Under the drum of a tilting cooker head we need a trough that houses the coil's cooling fans. Origin on the drum's axis; y up, z toward the mouth.

Above, the head's skirts have inner faces at x ±128, from y -155 down to -174. Behind, a flat plate starts at z -150. In front, a sloping apron runs from (y -174, z 154) to (y -214, z 128), 1.5 thick.

From below comes a fan plate, 194 × 256, with its middle at z -12. It carries two 92 mm fans at z 45 and -70 and a circuit board reaching x -76. Two hooks at x ±62 grip an edge at z 103; to free them, the plate moves back 9, then down. It weighs about 0.6 kg. The fans' air must leave sideways. The head swings over a deck: stay within 255 of the tilt axis, at y -16, z 0. Greasy air; 1,200 a year.

The trough joins straight-edged neighbours, so one 304 sheet, 1.0 thick, is cut and folded. Its floor is at y -214, 214 wide, and its sides lean out to x ±128, where 14 mm lap inside the skirts for welding. The lower rear corner swings at 248, inside the 255. The floor ends straight at z 126.2, and from there each side's front edge follows the apron's slope through the bend and up to z 151, so that it can be welded. If the straight cut ran on 4 up the sides, they would stand 1.9 off the apron there, too wide a gap to weld in 1.0 sheet.

The floor opening is 158 × 234, from z -131 to 103. Its front edge is the one that the hooks grip. Behind the rear fan, which ends at z -116, there are 15 mm: 9 for unhooking and 6 to spare. The sides clear the board by 3, and the plate overlaps them by 18.

Each leaning side has 28 slots of 24 × 5, about 67 cm² in all, so air leaves sideways and fingers stay out.

CAD program (build123d, mm):

```python
"""Fan box."""

import math
from build123d import *

SKIN = 1.0  # trough and skirts
SHEET = 1.5  # apron
FRONT = 154
REAR = -151
STEP_X = 129
APRON_Y = -174
BOX_X, BOX_Y, BOX_FRONT, BOX_LAP = 107, -214, 128, 14
SLOT, SLOT_PITCH, SLOT_COUNT, SLOT_Z = (24, 5), (36, 9.5), (7, 4), -8
BOX_WINDOW = (158, -131, 103)
PLAN = Plane((0, 0, 0), (1, 0, 0), (0, -1, 0))  # x and z, seen from below


def sheet_section(points, t, radii=None):
    """Folded sheet, t thick, to the left of a line through its corners. radii: inside radius by corner; one thickness elsewhere."""
    corners = [Vector(p) for p in points]
    ways = [(b - a).normalized() for a, b in zip(corners, corners[1:])]
    lefts = [Vector(-w.Y, w.X) for w in ways]
    with BuildSketch() as section:
        with BuildLine():
            for depth in (0, t):
                last = corners[0] + lefts[0] * depth
                for k in range(1, len(ways)):
                    before, after, inside = ways[k - 1], ways[k], (radii or {}).get(k, t)
                    r = inside + (t - depth if before.cross(after).Z > 0 else depth)
                    corner = corners[k] + (lefts[k - 1] + lefts[k]) * (depth / (1 + before.dot(after)))
                    setback = r * math.tan(math.radians(before.get_angle(after)) / 2)
                    if (corner - before * setback - last).length > 1e-6:
                        Line(last, corner - before * setback)
                    last = corner + after * setback
                    TangentArc(corner - before * setback, last, tangent=before)
                Line(last, corners[-1] + lefts[-1] * depth)
            Line(corners[0], corners[0] + lefts[0] * t)
            Line(corners[-1], corners[-1] + lefts[-1] * t)
        make_face()
    return section.sketch


def outline(*corners):
    """A closed shape through corners (x, y), or (x, y, radius) where one is rounded."""
    with BuildSketch() as shape:
        with BuildLine():
            Polyline(*[c[:2] for c in corners], close=True)
        make_face()
        for x, y, r in (c for c in corners if len(c) == 3):
            fillet(shape.vertices().sort_by_distance((x, y, 0))[0], r)
    return shape.sketch


BOX_LINE = [(BOX_X, BOX_Y), (STEP_X - SKIN, APRON_Y - 1), (STEP_X - SKIN, APRON_Y + BOX_LAP)]
SHELL_FROM, SHELL_TO = REAR + SKIN, FRONT - SHEET
APRON = Vector(0, BOX_Y - APRON_Y, BOX_FRONT - FRONT)

low, high = Vector(*BOX_LINE[0], 0), Vector(*BOX_LINE[1], 0)
up, behind = (high - low).normalized(), SHEET * APRON.length / -APRON.Y
front = BOX_FRONT - behind
wall = Plane(low, (0, 0, 1), Vector(0, 0, 1).cross(up))  # x along the drum, y up the wall
with BuildPart() as box:
    extrude(Plane.XY.offset(SHELL_FROM) * sheet_section([(0, BOX_Y), *BOX_LINE], SKIN), SHELL_TO - 1.5 - SHELL_FROM, dir=(0, 0, 1))
    with Locations((0, BOX_Y - 1, front)):
        Box(2 * (BOX_X - 2), 2 * (1 + SKIN) + 0.4, 40, align=(Align.CENTER, Align.MIN, Align.MIN), mode=Mode.SUBTRACT)  # the floor, short of its bends
    with BuildSketch(wall):
        # bend and side follow the apron's inner face
        add(outline((front, -2), (front, 0), (SHELL_TO - 1.5, (high - low).length - 1), (FRONT, (high - low).length - 1), (FRONT, -2)))
        with Locations((SLOT_Z, (high - low).length / 2)):
            with GridLocations(*SLOT_PITCH, *SLOT_COUNT):
                RectangleRounded(*SLOT, 1)
    extrude(amount=3, both=True, mode=Mode.SUBTRACT)
    mirror(about=Plane.YZ)
    with BuildSketch(PLAN.offset(-BOX_Y)):
        width, rear, ahead = BOX_WINDOW
        with Locations((0, (rear + ahead) / 2)):
            RectangleRounded(width, ahead - rear, 6)
    extrude(amount=-SKIN, mode=Mode.SUBTRACT)

result = box.part
```
